This is the right front leg of a two-seat indoor bench; it also holds up the arm. Measure from its outer face, front face and the floor.

- Front seat rail: arrives at the inner face, 60 mm in. Its tenon, 21.8 × 47.8 mm, runs right through and is pegged outside; centre 35 mm back, underside at 295 mm.
- Side rail: arrives at the rear face, 100 mm back. Tenon 17.8 thick, 35.8 high, 48 long; centre 30 mm in, underside at 350 mm. Rail top at 400 mm.
- Side panel: 13.8 mm thick, centre 21 mm in, entering the rear face by 12.4 mm from 390 mm up to the arm.
- Arm: underside at 730 mm, with a mortise 18 wide, 50 long and 50 deep, centred 30 mm in and 50 mm back.
- Flush pegs, 8 mm, 54 long, from the outer face: 77 mm back at 368 mm high, and 50 mm back at 753 mm.

Loads: 4000 N down from the seat rail, once; 400 N outward at 795 mm. Heated rooms. 40 a year.

The neighbours set a 60 × 100 mm section, 730 mm high to the shoulder. I make it in oak with the grain upright, planed and then routed, and finished in dark oil.

The seat rail's mortise is 22 × 48 mm, cut through and squared. The side rail's is 50 mm deep, which leaves 2 mm for glue. It ends 4 mm behind the seat rail's mortise, which also lies lower. Its corners are drilled out so that the square tenon fits.

The panel groove is 14 × 14 mm. It starts below the side rail's top, so its round end is hidden.

On top stands a tenon of 17.8 × 49.8 mm, 48 mm long. Its peg hole goes right through it. The lower peg hole is 56 mm deep and stays blind on the inner face.

The outward push gives 400 × 65 / 2,630 = 10 MPa at the top tenon's foot, if it works alone, and 400 × 476 / 46,800 = 4 MPa at the through mortise.

Upright edges are rounded 5 mm. The foot has a 4 mm chamfer, so it does not splinter when dragged.

The model, in CadQuery:

```python
"""Front post right. The origin is on the floor, in the middle of the section: the outer face is at X = 30, the front face at Y = -50."""

import cadquery as cq

FRONT_W, FRONT_D, FRONT_H = 60, 100, 730
POST_R, FOOT_CHAMFER = 5, 4
SEAT_Z = 400
RAIL_H = 105
FRONT_RAIL_Y = 35
SIDE_H = 80
PLAY = 0.2
RELIEF_D, RELIEF_IN = 7, 2.4  # the corners of blind mortises are drilled out for the square tenons
CUTTER_R = 5  # at the stopped ends of grooves
SEAT_TENON = (22, 48)  # thick, high
SIDE_TENON, SIDE_TENON_UP = (18, 36), 30
ARM_TENON, ARM_TENON_UP = (18, 40), 15
POST_TENON = (18, 50)  # under the arm
MORTISE_DEPTH, GLUE_ROOM = 50, 2
PEG_D, PEG_L, PEG_END = 8, 54, 25
GROOVE_W = 14
GROOVE_DEPTH = 14
PANEL_SET = 14  # side panel, behind the outer faces of the posts
RAIL_Z = SEAT_Z - RAIL_H
SIDE_Z = SEAT_Z - SIDE_H
BLIND_L = MORTISE_DEPTH - GLUE_ROOM
PEG_IN = BLIND_L - PEG_END  # from the shoulder
PEG_HOLE = PEG_L + GLUE_ROOM
SEAT_MORTISE_Z = RAIL_Z + SEAT_TENON[1] / 2
SIDE_MORTISE_Z = SIDE_Z + SIDE_TENON_UP + SIDE_TENON[1] / 2
ARM_MORTISE_Z = FRONT_H + ARM_TENON_UP + ARM_TENON[1] / 2
GROOVE_OUT = (FRONT_W - GROOVE_W) / 2 - PANEL_SET  # from the middle of arm and side rail


def mortise(w, h, depth, origin):
    wp = cq.Workplane("XZ", origin=origin)
    reliefs = (
        wp.rarray(w - 2 * RELIEF_IN, h - 2 * RELIEF_IN, 2, 2)
        .circle(RELIEF_D / 2)
        .extrude(depth)
    )
    return wp.rect(w, h).extrude(depth).union(reliefs)


def post(w, d, h):
    rounded = cq.Workplane("XY").rect(w, d).extrude(h).edges("|Z").fillet(POST_R)
    return (
        cq.Workplane("XY")
        .rect(w, d)
        .extrude(h)
        .faces("<Z")
        .edges()
        .chamfer(FOOT_CHAMFER)
        .intersect(rounded)
    )


tenon = (
    cq.Workplane("XY", origin=(0, 0, FRONT_H))
    .rect(POST_TENON[0] - PLAY, POST_TENON[1] - PLAY)
    .extrude(BLIND_L)
)
seat_mortise = (
    cq.Workplane("YZ")
    .center(FRONT_RAIL_Y - FRONT_D / 2, SEAT_MORTISE_Z)
    .rect(*SEAT_TENON)
    .extrude(FRONT_W, both=True)
)
side_mortise = mortise(*SIDE_TENON, MORTISE_DEPTH, (0, FRONT_D / 2, SIDE_MORTISE_Z))
groove = (
    cq.Workplane("XZ", origin=(GROOVE_OUT, FRONT_D / 2, SIDE_MORTISE_Z))
    .rect(GROOVE_W, ARM_MORTISE_Z - SIDE_MORTISE_Z, centered=(True, False))
    .extrude(GROOVE_DEPTH)
    .edges("|Y")
    .fillet(CUTTER_R)
)
pegs = (
    cq.Workplane("YZ", origin=(FRONT_W / 2, 0, 0))
    .pushPoints([(FRONT_D / 2 - PEG_IN, SIDE_MORTISE_Z), (0, FRONT_H + PEG_IN)])
    .circle(PEG_D / 2)
    .extrude(-PEG_HOLE)
)

result = (
    post(FRONT_W, FRONT_D, FRONT_H)
    .union(tenon)
    .cut(seat_mortise)
    .cut(side_mortise)
    .cut(groove)
    .cut(pegs)
)
```
